- Job: lets a fingertip under a toy drone reach the power switch on the circuit board inside.
- Datum: upper face of the belly cover, z up.
- Guide hole through the cover: 3.3 mm at z 0, narrowing by 0.5° a side down to its end at z −10.
- Switch: a 1.5 mm plunger directly above, its face at z 2.0, travel 0.15 mm upward. It must be free when nobody presses.
- Beside the hole, the battery's lower face is at z −13.1; the finger has to find the button past it.
- The floor is at z −18 when the craft stands, and must not press the button.
- It must not fall out, and drops in from above before the cover is closed.
- 100,000 a year, from a mould that opens straight.

A long pin with a collar does all of this in one ABS moulding. The collar, 4.2 mm across and 0.9 mm thick, rests on the cover and cannot pass the 3.3 mm hole, so the button is captive without a clip.

Below it the stem is 3 mm and tapers by 0.5° a side, the same as the guide, so the play stays 0.15 mm a side along all 10 mm and the pin does not tilt far. It ends at z −15.6: 2.5 mm proud of the battery, where a finger feels it, and 2.4 mm above the floor. The end is rounded by 0.5 mm.

Above the collar a 2 mm stub reaches z 1.5, which leaves 0.5 mm to the plunger at rest. Full travel is 0.65 mm, and the tip is then still 1.85 mm proud. The mould parts at the collar's lower face, and both stems narrow away from it.

CAD program (CadQuery, mm):

```python
"""Power button."""

import math
import cadquery as cq

DRAFT = 1
WALL = 0.9
FRAME_BOTTOM_Z = 18
BOARD_Z = 21.6
KEY_D = 3
KEY_FLANGE_D = 4.2
KEY_BOTTOM_Z = 2.4
KEY_GAP = 0.5
SWITCH_H = 1.6


def tan(angle):
    return math.tan(math.radians(angle))


def make_key():
    """The power button, long enough to stand clear of the battery; its flange lies on the belly cover at z = 0, and its stem ends short of the switch."""
    bottom = KEY_BOTTOM_Z - FRAME_BOTTOM_Z
    top = BOARD_Z - SWITCH_H - KEY_GAP - FRAME_BOTTOM_Z
    return (
        cq.Workplane("XZ")
        .polyline([
            (0, bottom),
            (KEY_D / 2 + bottom * tan(0.5), bottom),
            (KEY_D / 2, 0),
            (KEY_FLANGE_D / 2, 0),
            (KEY_FLANGE_D / 2 - WALL * tan(DRAFT), WALL),
            (1, WALL),
            (1 - (top - WALL) * tan(DRAFT), top),
            (0, top),
        ])
        .close()
        .revolve(360, (0, 0), (0, 1))
        .faces("<Z").edges().fillet(0.5)
    )


result = make_key()
```
